- Holds the cleats of three single-core cables where they enter a 12 kV switchgear panel through its floor.
- Datum: the floor's top face and the middle cable's axis. The cables stand in a row, 210 mm apart.
- Each cleat has a flat foot, 82 mm along the row, 30 high and 8 thick. Its back lies 32 mm to the right of the cable's axis.
- Two M6 x 16 bolts hold each cleat, 32 mm to either side of its cable along the row, 126 mm above the floor. The fitter on site reaches them only from the cable side.
- Two M6 studs stand up from the floor, 54 mm to the right of the cable row and 200 mm to either side of the middle cable.
- A short circuit pushes a cable along the row, with about 0.7 kN at its cleat.
- No steel ring may close round a single cable.
- Dry indoor air; 1,800 a year.

One long angle can carry all three cleats. I cut it from galvanised sheet by laser and bend it once, so it needs no tooling and no paint.

The upright is 150 mm high and 540 long, which backs every cleat foot fully. It stands parallel to the cable row, so the 0.7 kN runs along the sheet, where it is stiff. It acts on the cable's axis, 32 mm in front, and so also pulls at one bolt and pushes at the other with 0.35 kN. At 126 mm above the floor that is 44 N m, which twists the upright with about 80 MPa at most; the sheet bears it. All the steel stays on one side of the cables and closes no ring.

The fitter can't hold a nut behind, so the six cleat holes are tapped M6. That sets the thickness: 3 mm gives three turns of thread, and 2 mm would give only two.

The 36 mm foot points away from the cables, which keeps its nuts clear of the cleats. Its two 6.6 mm holes drop over the floor studs, 22 mm from the upright's face and so clear of the bend.

The part in FreeCAD (millimetres):

```python
"""Cable support. The origin lies on the floor's top face, 32 mm to the right of the middle cable's axis, in the face that carries the cleats; y runs along the row."""

import math
import FreeCAD as App
import Part
from FreeCAD import Vector

DEPTH = 840
SHEET = 2  # walls and doors; sheet is bent at an inside radius of its thickness
POLE_PITCH = 210
MIDDLE = DEPTH / 2
POLES = (MIDDLE - POLE_PITCH, MIDDLE, MIDDLE + POLE_PITCH)
CLEAR = {3: 3.4, 4: 4.5, 5: 5.5, 6: 6.6, 8: 9, 10: 11, 12: 13.5}
CLEAT_Z = 130
CLEAT_BOLT_Y = 32
SUPPORT_T, SUPPORT_H, SUPPORT_FOOT, SUPPORT_L = 3, 150, 36, 540
SUPPORT_STUD_X, SUPPORT_STUD_Y = 22, (-200, 200)  # from the cable support's face and middle

bend = 2 * SUPPORT_T  # outside radius


def at(x, z):
    """A point of the section, at the support's end."""
    return Vector(x, -SUPPORT_L / 2, z)


def bend_arc(start, r, end):
    middle = bend - r * math.sqrt(0.5)
    return Part.Arc(start, at(middle, middle), end).toShape()


section = Part.Wire([
    Part.makeLine(at(SUPPORT_FOOT, 0), at(bend, 0)),
    bend_arc(at(bend, 0), bend, at(0, bend)),
    Part.makeLine(at(0, bend), at(0, SUPPORT_H)),
    Part.makeLine(at(0, SUPPORT_H), at(SUPPORT_T, SUPPORT_H)),
    Part.makeLine(at(SUPPORT_T, SUPPORT_H), at(SUPPORT_T, bend)),
    bend_arc(at(SUPPORT_T, bend), SUPPORT_T, at(bend, SUPPORT_T)),
    Part.makeLine(at(bend, SUPPORT_T), at(SUPPORT_FOOT, SUPPORT_T)),
    Part.makeLine(at(SUPPORT_FOOT, SUPPORT_T), at(SUPPORT_FOOT, 0)),
])
support = Part.Face(section).extrude(Vector(0, SUPPORT_L, 0))

holes = [
    Part.makeCylinder(CLEAR[6] / 2, SUPPORT_T, Vector(SUPPORT_STUD_X, y, 0))
    for y in SUPPORT_STUD_Y
]
holes += [
    Part.makeCylinder(6 / 2, SUPPORT_T, Vector(0, y - MIDDLE + u * CLEAT_BOLT_Y, CLEAT_Z - 2 * SHEET), Vector(1, 0, 0))
    for y in POLES for u in (-1, 1)
]  # tapped

result = support.cut(holes)
Part.show(result)
```
